An operator opens the hinged lid of a hot vacuum chamber with one hand, and needs something to hold at the middle of its front edge. That edge is a flat stainless face 15 mm high; measured from its middle, the deck lies 40 mm below, and clamp knobs stand 110 mm to the left and right. The pull is 50 N at most, the lid turns through 90° and may be at 150 °C, and 30 are needed a year.

A bow of 8 mm round 304 bar does the job with two bends and no tooling of its own, which suits thirty a year. It is welded to the lid's edge, so no threads are needed there; the bar leaves 3.5 mm of the 15 mm face above and below for the weld.

The legs are 132 mm apart and the grip stands 40 mm out, at their centre lines. That leaves an opening of 124 x 36 mm for four gloved fingers, with 36 mm under the bar to the deck. The bow is 140 mm wide overall, so each side stays 40 mm clear of the knobs. The bends have a radius of 14 mm at the bar's middle.

If the whole pull comes on one leg, its root sees 50 N x 40 mm / 50 mm³ = 40 MPa, which is little for this steel.

The bare bar takes the lid's heat without harm but gets hot itself, so a hot lid calls for a glove.

CAD program (CadQuery, mm):

```python
"""Lid handle."""

import cadquery as cq

HANDLE_W, HANDLE_OUT, HANDLE_D, HANDLE_R = 132, 40, 8, 14

# Centre line of the rod, bent at both corners
path = (
    cq.Workplane("XY")
    .moveTo(-HANDLE_W / 2, 0)
    .lineTo(-HANDLE_W / 2, -HANDLE_OUT + HANDLE_R)
    .radiusArc((-HANDLE_W / 2 + HANDLE_R, -HANDLE_OUT), -HANDLE_R)
    .lineTo(HANDLE_W / 2 - HANDLE_R, -HANDLE_OUT)
    .radiusArc((HANDLE_W / 2, -HANDLE_OUT + HANDLE_R), -HANDLE_R)
    .lineTo(HANDLE_W / 2, 0)
)

result = (
    cq.Workplane("XZ", origin=(-HANDLE_W / 2, 0, 0))
    .circle(HANDLE_D / 2)
    .sweep(path)
)
```
